- Tilting body of a rotary table: carries faceplate, worm and clamp.
- Datum: faceplate's axis and top face; u towards the worm, y to the far side, w up.
- Faceplate: slides at w −48, radius 185 to 196. Below hang a 364 mm lip and a worm wheel, down to w −115 with its screws.
- Spindle: 72 mm bush, w −57 to −92; thrust bearing under w −100.
- Worm sleeve: 56 mm, along y at u 202.4, w −88, from y 226 inwards (55 mm past y 125).
- Clamp rocker: pivots at u 188, y −55, w −70.5, pushing up with 7.6 kN.
- Trunnions: axis u −120, w −132. Near one seats at y −203; far one at y 190, behind a tilt wheel in a 157 mm guard.
- Room: a trough in the base, 115 mm radius round the tilt axis at the front, from level to upright. Within 40 mm of y 0 the base is scooped out to at least 103 mm under the axis.
- Level stop: a screw that meets the housing from below at u 215, y −46, w −142.
- Load: 1,100 Nm, held at the far trunnion only.
- Grease inside, coolant outside.
- 40 a year.

Accuracy rests on how the land, the spindle's bore and the worm's bore lie to each other, so these three are cut in one holding. GJL-300 is stiff, damps well and can be scraped. A full-mould casting gives the inner rooms without core boxes.

The land runs from 185 to 202 mm radius, wider than the faceplate's contact. It stands 2 mm above the deck, so only this ring is scraped. The chamber inside it clears the lip by 3 mm. Its floor is 10 mm thick and lies 7 mm below the wheel's screws.

A pillar rises from the floor round the spindle's bush, to support it over its full length. The rocker's bore slopes by 8°, so that it can be cut from inside over the front wall.

Lugs, 132 mm across and up to 36 mm deep, back both trunnion seats. A hood covers the tilt wheel, 2.5 mm clear of the guard. The front corner is bevelled and swings at 109 mm radius, 6 mm inside its limit. In the middle the land juts 7 mm past the front wall and swings at 117 mm, 2 mm outside that limit. It clears only because the base is scooped out there: upright, the land reaches 82 mm under the axis, at least 21 mm above the scoop.

The part in build123d (millimetres):

```python
"""Housing."""

import math
from collections import namedtuple
from build123d import *

Holes = namedtuple("Holes", "name kind d depth places along counterbore countersink pitch", defaults=((0, 0, -1), None, None, None))
COARSE = {3: 0.5, 4: 0.7, 5: 0.8, 6: 1, 8: 1.25, 10: 1.5, 12: 1.75}
PX = (1, 0, 0)
PY = (0, 1, 0)
MY = (0, -1, 0)
PZ = (0, 0, 1)
MZ = (0, 0, -1)
UP = (Align.CENTER, Align.CENTER, Align.MIN)


def polar(r, angle, *z):
    return (r * math.cos(math.radians(angle)), r * math.sin(math.radians(angle)), *z)


def tan(angle):
    return math.tan(math.radians(angle))


class WormPair:
    """A right-hand worm and its throated wheel, 20 degrees."""

    def __init__(self, module, starts, teeth, helix, length, face, shift=0, backlash=0.2):
        self.module, self.starts, self.teeth, self.helix, self.length, self.face = module, starts, teeth, helix, length, face
        self.shift, self.backlash, self.ratio = shift, backlash, starts / teeth
        self.lead = math.pi * module * starts / math.cos(math.radians(helix))
        self.worm_r, self.wheel_r = self.lead / tan(helix) / math.tau, self.lead / self.ratio / math.tau
        self.centres = self.worm_r + self.wheel_r + shift * module
        self.worm_d, self.wheel_d = 2 * (self.worm_r + module), 2 * (self.wheel_r + (1 + shift) * module)
        self.depth = 2.25 * module
        self.root_width = self.lead / starts / 2 - 2.5 * module * tan(20)


TABLE_GEAR = WormPair(4, 1, 90, 5, 56, 24, shift=-0.75)
PIVOT_H, PIVOT_U, PIVOT_W = 138, 120, 132  # tilt axis: over the base's underside, ahead of the faceplate's axis, under its face
WALL = 14
FAR = 256
STOP_X = 335
STOP_Y = -46
STOP_H = 128
WHEEL_SEAT = 190
NOSE, BACK, SIDE, ARM_U, ARM_END, FLANK_R = -195, 250, 203, 160, 226, 287
LAND, DECK, BOTTOM, FLOOR, SEAT_R, CHAMBER_R = -48, -50, -PIVOT_W, -122, 202, 185
HOOD_END, HOOD_R, LUG_R, NOSE_BEVEL = 242, 109, 66, 3.5
HOOD_W, GEAR_ROOM_D, CROWN_D = -62, 162, 174  # underside of the hood, its room for the guard and its crown over this
BUSH_D, BUSH_TOP, BUSH_END, THRUST_W, NUT_ROOM, COVER_W, COVER_D = 72, -57, -92, -100, 120, -134, 166
STOP_PAD = (STOP_X - PIVOT_U, STOP_Y, STOP_H - PIVOT_H - PIVOT_W)
PLUG_ANGLE, FILLER_W, TAG_W, SIDE_PLUG_W, DECK_PLUG = 18, -74, -96, -121, (-176, 158, DECK)
TAG_PINS = (-4.5, 4.5)
MESH_PLATE_AT = (198, 215, DECK)
MESH_PLATE_PINS = (-15, 15)
OIL_R = 192
OILER_ANGLE = 60
OILER_W = -62
ECCENTRIC = 7
ECCENTRIC_ANGLE = 255
SLEEVE_D = 56
SLEEVE_START = 51
SLEEVE_W = -88
SEAL_SEAT_D, SEAL_SEAT_END = 55, 125  # its inner end is thinner, so that the O-ring passes the cross holes untouched
WORM_U = TABLE_GEAR.centres
SLEEVE_U = WORM_U - polar(ECCENTRIC, ECCENTRIC_ANGLE)[0]
GROOVE_Y = 188
PIN_U = 198
PIN_D = 8
MESH_SCREW_U = SLEEVE_U - 24.3
COTTER_U = 237
COTTER_Y = 145
COTTER_D = 22
LOCK_BOSS_W = -42
INDEX_SCREW = (232, 9.5)
CLAMP_U, CLAMP_Y, WELL_D, WELL_FLOOR, COLLAR_SEAT = 225, -55, 26, -95, (34, 0.5)
FULCRUM = (188, CLAMP_Y, -70.5)
ROCKER_BORE = 22
ROCKER_SLOPE = 8
BACK_STOP_HEADING = 20
BACK_STOP_W = -59
BACK_STOP_TIP = 8
SPIGOT_D = 50
SPIGOT_L = 8
TRUNNION_SCREW_R = 48
CAP_ANGLE = 44
ROCKER_AT = Pos(FULCRUM) * Rot(0, 90 + ROCKER_SLOPE, 0)  # in the housing, as clamped


def frame(at, z, x=None):
    return Location(Plane(at, x_dir=x, z_dir=z))


def across(angle):
    """A direction square to the y axis, from +x towards +z."""
    return (polar(1, angle)[0], 0, polar(1, angle)[1])


def placed(place, points):
    return [tuple((place * Pos(p)).position) for p in points]


def ring(r, z, angles):
    return [polar(r, a, z) for a in angles]


NEAR_SEAT, FAR_SEAT = frame((-PIVOT_U, -SIDE, BOTTOM), MY, across(CAP_ANGLE)), frame((-PIVOT_U, WHEEL_SEAT, BOTTOM), PY, PX)
FLANK = Pos(0, FLANK_R - SIDE) * Rot(0, 0, PLUG_ANGLE) * frame((0, -FLANK_R, 0), MY, PZ)  # x along the height, z out of the wall
INTO_FLANK, TRUNNION_ANGLES = polar(1, 90 + PLUG_ANGLE, 0), range(60, 360, 60)


def block(x, y, z, mode=Mode.ADD):
    with Locations((x[0], y[0], z[0])):
        return Box(x[1] - x[0], y[1] - y[0], z[1] - z[0], align=Align.MIN, mode=mode)


def rod(at, along, d, length, mode=Mode.ADD):
    with Locations(frame(at, along)):
        return Cylinder(d / 2, length, align=UP, mode=mode)


def drill(table):
    for h in table:
        with Locations(*[frame(p, h.along) for p in h.places]):
            Cylinder(h.d / 2, h.depth, align=UP, mode=Mode.SUBTRACT)
            if h.kind == "tap":
                pitch = h.pitch or COARSE[h.d]
                Cylinder(round(h.d - pitch - 0.001, 1) / 2, h.depth + 3 * pitch, align=UP, mode=Mode.SUBTRACT)
            if h.counterbore:
                Cylinder(h.counterbore[0] / 2, h.counterbore[1], align=UP, mode=Mode.SUBTRACT)
            if h.countersink:
                Cone(h.countersink / 2, 0, h.countersink / 2, align=UP, mode=Mode.SUBTRACT)


COVER_SCREW_R, COVER_ANGLES = 74, range(45, 360, 90)
PIN_SCREW_OFFSET, INDEX_AT = 8, polar(*INDEX_SCREW, DECK)
HOUSING_HOLES = [
    Holes("spindle bush", "bore", BUSH_D, BUSH_TOP - BUSH_END, [(0, 0, BUSH_TOP)]),
    Holes("lock nut's room", "bore", NUT_ROOM, THRUST_W - COVER_W, [(0, 0, COVER_W)], PZ),
    Holes("spindle's passage", "bore", 53, BUSH_END - THRUST_W, [(0, 0, THRUST_W)], PZ),
    Holes("cover screws", "tap", 6, 12, ring(COVER_SCREW_R, COVER_W, COVER_ANGLES), PZ),
    Holes("eccentric sleeve", "bore", SLEEVE_D, ARM_END - SEAL_SEAT_END + 1, [(SLEEVE_U, ARM_END, SLEEVE_W)], MY),
    Holes("sleeve's seal", "bore", SEAL_SEAT_D, SEAL_SEAT_END - SLEEVE_START + 4, [(SLEEVE_U, SEAL_SEAT_END - 1, SLEEVE_W)], MY, countersink=SLEEVE_D),
    Holes("cotter", "bore", COTTER_D, LOCK_BOSS_W - SLEEVE_W, [(COTTER_U, COTTER_Y, LOCK_BOSS_W)]),
    Holes("cotter screw", "tap", 10, 21, [(COTTER_U, COTTER_Y, SLEEVE_W)]),
    Holes("stop pin", "ream", PIN_D, 14, [(PIN_U, GROOVE_Y, DECK)]),
    Holes("stop pin's screws", "tap", 4, 13, [(PIN_U, GROOVE_Y + s * PIN_SCREW_OFFSET, DECK) for s in (-1, 1)]),
    Holes("mesh screw", "tap", 6, 38, [(MESH_SCREW_U, GROOVE_Y, DECK)], countersink=8),
    Holes("index screw", "tap", 6, 10, [INDEX_AT]),
    Holes("rocker", "bore", ROCKER_BORE, 71, placed(ROCKER_AT, [(0, 0, -20)]), across(-ROCKER_SLOPE)),
    Holes("collar's seat", "bore", *COLLAR_SEAT, [(CLAMP_U, CLAMP_Y, DECK)]),
    Holes("clamp's well", "bore", WELL_D, DECK - WELL_FLOOR, [(CLAMP_U, CLAMP_Y, DECK)]),
    Holes("back stop", "tap", 4, 18, placed(Pos(CLAMP_U, CLAMP_Y), [polar(BACK_STOP_TIP + 21, BACK_STOP_HEADING, BACK_STOP_W)]), polar(-1, BACK_STOP_HEADING, 0), (8, 9)),
    Holes("land's oiler", "ream", 8, SIDE - OIL_R + 2, [polar(SIDE, OILER_ANGLE, OILER_W)], polar(-1, OILER_ANGLE, 0)),
    Holes("oil way", "drill", 3, LAND - OILER_W, [polar(OIL_R, OILER_ANGLE, LAND)]),
    Holes("filler", "tap", 20, 28, placed(FLANK, [(FILLER_W, 0, 0)]), INTO_FLANK, (26, 5.5), pitch=1.5),
    Holes("side plug", "tap", 10, 28, placed(FLANK, [(SIDE_PLUG_W, 0, 0)]), INTO_FLANK, (15, 3), pitch=1),
    Holes("deck plug", "tap", 10, 16, [DECK_PLUG], MZ, (15, 4), pitch=1),
    Holes("tag pins", "drill", 2, 6, placed(FLANK, [(TAG_W, y, 0) for y in TAG_PINS]), INTO_FLANK),
    Holes("plate pins", "drill", 2, 6, placed(Pos(MESH_PLATE_AT), [(x, 0, 0) for x in MESH_PLATE_PINS])),
    *[h for seat, way, depth in ((NEAR_SEAT, PY, 25), (FAR_SEAT, MY, 21)) for h in (
        Holes("trunnion's spigot", "bore", SPIGOT_D, SPIGOT_L + 1, placed(seat, [(0, 0, 0)]), way),
        Holes("trunnion screws", "tap", 12, depth, placed(seat, ring(TRUNNION_SCREW_R, 0, TRUNNION_ANGLES)), way),
        Holes("trunnion dowel", "ream", 10, 20, placed(seat, ring(TRUNNION_SCREW_R, 0, [0])), way))],
]


def housing_casting():
    corner = (BACK, FLANK_R - SIDE - math.sqrt(FLANK_R**2 - BACK**2))
    armpit = (ARM_U, math.sqrt(SIDE**2 - ARM_U**2))
    with BuildPart() as housing:
        with BuildSketch(Plane.XY.offset(BOTTOM)) as plan:
            with BuildLine():
                Polyline((0, SIDE), (NOSE, SIDE), (NOSE, -SIDE), (0, -SIDE))
                RadiusArc((0, -SIDE), corner, -FLANK_R)
                Polyline(corner, (BACK, ARM_END), (ARM_U, ARM_END), armpit)
                RadiusArc(armpit, (0, SIDE), -SIDE)
            make_face()
            fillet([v for v in plan.vertices() if v.X > 1], 12)
        extrude(amount=DECK - BOTTOM)
        fillet([e for e in housing.edges().group_by(Axis.Z)[-1] if e.center().X > NOSE + 1], 6)
        fillet([e for e in housing.edges().group_by(Axis.Z)[0] if e.center().X > NOSE + 1], 3)
        with Locations(Location((NOSE, 0, DECK), (0, 45, 0))):  # bevel that clears the base's trough
            Box(NOSE_BEVEL * math.sqrt(2), 2 * SIDE, NOSE_BEVEL * math.sqrt(2), mode=Mode.SUBTRACT)
        rod((0, 0, BOTTOM + 4), PZ, 2 * SEAT_R, LAND - BOTTOM - 4)
        with BuildPart() as boss:
            rod((COTTER_U, COTTER_Y, SLEEVE_W - 30), PZ, 36, LOCK_BOSS_W - SLEEVE_W + 30)
            fillet(boss.edges().filter_by(GeomType.CIRCLE), 3)
        rod((-PIVOT_U, -SIDE, BOTTOM), PY, 2 * LUG_R, 36)
        rod((-PIVOT_U, WHEEL_SEAT, BOTTOM), MY, 2 * LUG_R, 36)
        block((NOSE + 7, -50), (WHEEL_SEAT, HOOD_END), (HOOD_W, DECK))  # hood over the tilt wheel
        for r, start in ((HOOD_R, HOOD_END - 6), (CROWN_D / 2, WHEEL_SEAT - 6)):
            with BuildSketch(Plane((-PIVOT_U, HOOD_END, BOTTOM), x_dir=PX, z_dir=MY)):
                Circle(r)
                split(bisect_by=Plane.ZX.offset(DECK - BOTTOM - 4))
            extrude(amount=HOOD_END - start)
        rod((0, 0, COVER_W), PZ, COVER_D + 4, 4)
        rod(STOP_PAD, PZ, 24, 14)
        with BuildPart(mode=Mode.SUBTRACT) as chamber:  # rooms of the wheel and the worm
            rod((0, 0, FLOOR), PZ, 2 * CHAMBER_R, -FLOOR)
            rod((0, 0, FLOOR), PZ, COVER_D, BUSH_END - FLOOR, Mode.SUBTRACT)
            rod((0, 0, FLOOR), PZ, BUSH_D + 14, BUSH_TOP - FLOOR, Mode.SUBTRACT)
            fillet(chamber.edges().filter_by(GeomType.CIRCLE).group_by(Axis.Z)[0], 5)
            with BuildSketch(Plane.XZ.offset(36)):
                with Locations((WORM_U - 5, -91)):
                    RectangleRounded(90, 66, 22)
            extrude(amount=-36 - SLEEVE_START - 2)
            rod(INDEX_AT, MZ, 16, 17, Mode.SUBTRACT)
            with BuildSketch(Plane.XY.offset(FLOOR + 8)):
                with Locations((-134, 128), (-134, -136)):
                    RectangleRounded(100, 60, 6)
            extrude(amount=DECK - WALL - FLOOR - 8)
    return housing.part


def cut_gear_room(stock=0):  # for the guard and the part of the base that carries it
    rod((-PIVOT_U, WHEEL_SEAT + stock, BOTTOM), PY, GEAR_ROOM_D - 2 * stock, SIDE, Mode.SUBTRACT)
    block((NOSE - 5, -PIVOT_U), (WHEEL_SEAT + stock, FAR), (BOTTOM - 5, HOOD_W - stock), Mode.SUBTRACT)


with BuildPart() as housing:
    add(housing_casting())
    cut_gear_room()
    drill(HOUSING_HOLES)

result = housing.part
```
